This gear turns one of two crank axles in a battery toy. A single pinion between the axles drives both, and the cranks must stay in phase.

Datum: the gear's bearing face, on the axle's axis; outboard is positive.

- Axle: 2 mm steel with a flat 0.5 mm deep, starting at +1.2 mm and running outboard. Where the gear is pressed on, a fine straight knurl measures 2.06 mm over its crests.
- A fixed bracket lies at −0.3 mm; a crank's boss starts at +5.4 mm.
- Pinion: 10 teeth, module 0.5, 20°, profile shift +0.75, tip 6.58 mm, root 4.2 mm, reaching from 0 to +6 mm, bevelled over the first 0.8 mm.
- The pinion's axis is 15 mm to the side and 3.2 mm higher. The other axle is 30 mm away.
- With both flats facing straight down, a pinion tooth points level. The same gear must mesh on either side.
- Ratio 5:1; 187 rpm; 42 mN m when blocked with both axles sharing the load, and up to 190 mN m if the skid that the cranks carry jams at its tip, which levers one axle against the other.
- 200,000 a year, indoors, barely greased.

Five to one on a 10-tooth pinion gives 50 teeth. The tip diameter is 26.3 mm, so two gears on axles 30 mm apart clear each other by 3.7 mm.

Acetal suits small teeth that run almost dry, and moulding makes teeth, hub and keyed bore in one shot. The blocked load is 42 / 12.5 = 3.4 N on a tooth. A 1.6 mm face carries that at about 14 MPa. At 190 mN m it is 63 MPa, near acetal's limit, so that case needs a test.

The phase decides where the flat goes. The line to the pinion lies 78° from the top, or 10.83 tooth pitches, and the pinion is turned by a third of its own pitch. With a tooth exactly opposite the flat, the difference is a half pitch, which is a correct mesh. The layout is symmetrical, so one gear fits both axles.

A 5 mm hub, 1.5 mm long, holds the teeth off the bracket and clear of the pinion's bevel. The bore is round for 1.2 mm, then flatted for 2.6 mm, so the gear stops on the axle's own shoulder.

The part in FreeCAD (millimetres):

```python
"""Axle gear."""

from math import acos, cos, degrees, pi, radians, sin, tan

import FreeCAD as App
import Part
from FreeCAD import Vector

ROD_D = 2
TIGHT = 1.98  # 0.08 under the axle's knurl; a seat goes home with 25 to 70 N
SLIP = 2.02  # guides a rod ahead of its seat
LEAD_IN = 0.3
MODULE, PRESSURE_ANGLE = 0.5, 20
AXLE_TEETH = 50
AXLE_FORM = (-0.15, 26.3, 23.8)
GEAR_FACE, GEAR_HUB_D, GEAR_BLEND, GEAR_BOSS = 1.6, 5, 0.5, 0.7
AXLE_GEAR_HUB = 1.5
AXLE_FLAT = 0.5  # a flat on the underside of each end clocks crank and gear
AXLE_SHOULDER = 1.2  # where the flat ends, inside the gear's hub; the gear stops on it


def sind(angle):
    return sin(radians(angle))


def cosd(angle):
    return cos(radians(angle))


def tand(angle):
    return tan(radians(angle))


def polar(radius, angle):
    return Vector(radius * cosd(angle), radius * sind(angle), 0)


def circles(shape, diameter):
    return [e for e in shape.Edges
            if isinstance(e.Curve, Part.Circle) and abs(2 * e.Curve.Radius - diameter) < 1e-4]


def gear_outline(teeth, shift, tip_d, root_d):
    """Involute spur teeth, the first on +x."""
    pitch, tip, root = MODULE * teeth / 2, tip_d / 2, root_d / 2
    base = pitch * cosd(PRESSURE_ANGLE)
    thick = MODULE * (pi / 2 + 2 * shift * tand(PRESSURE_ANGLE))

    def half(radius):
        roll = acos(base / radius)
        return degrees(thick / 2 / pitch + tand(PRESSURE_ANGLE) - radians(PRESSURE_ANGLE) - tan(roll) + roll)

    flank = (root, (root + tip) / 2, tip)
    step = 360 / teeth
    edges = []
    for k in range(teeth):
        at = k * step
        rising = [polar(r, at - half(r)) for r in flank]
        falling = [polar(r, at + half(r)) for r in reversed(flank)]
        next_root = polar(root, at + step - half(root))
        edges += [
            Part.Arc(*rising).toShape(),
            Part.Arc(rising[-1], polar(tip, at), falling[0]).toShape(),
            Part.Arc(*falling).toShape(),
            Part.Arc(falling[-1], polar(root, at + step / 2), next_root).toShape(),
        ]
    return Part.Face(Part.Wire(edges))


def flatted_seat(guide, depth):
    """The room for an axle's end that enters at z = 0: a round guide, then the seat with its flat on -x."""
    room = Part.makeCylinder(TIGHT / 2, depth)
    room = room.cut(Part.makeBox(ROD_D, ROD_D, depth, Vector(AXLE_FLAT - TIGHT / 2 - ROD_D, -ROD_D / 2, 0)))
    room = room.fuse(Part.makeCylinder(SLIP / 2, guide))
    room = room.fuse(Part.makeCone(SLIP / 2 + LEAD_IN, SLIP / 2, LEAD_IN))
    return room.removeSplitter()


teeth = AXLE_TEETH
form = AXLE_FORM
hub = AXLE_GEAR_HUB
seat = flatted_seat(AXLE_SHOULDER, AXLE_GEAR_HUB + GEAR_FACE + GEAR_BOSS)

part = Part.makeCylinder(GEAR_HUB_D / 2, hub + GEAR_FACE + GEAR_BOSS)
gear = gear_outline(teeth, *form).translated(Vector(0, 0, hub)).extrude(Vector(0, 0, GEAR_FACE))
part = part.fuse(gear).removeSplitter()
blend = sorted(circles(part, GEAR_HUB_D), key=lambda e: e.CenterOfMass.z)[1]
part = part.makeFillet(GEAR_BLEND, [blend])
part = part.cut(seat)

result = part
Part.show(result)
```
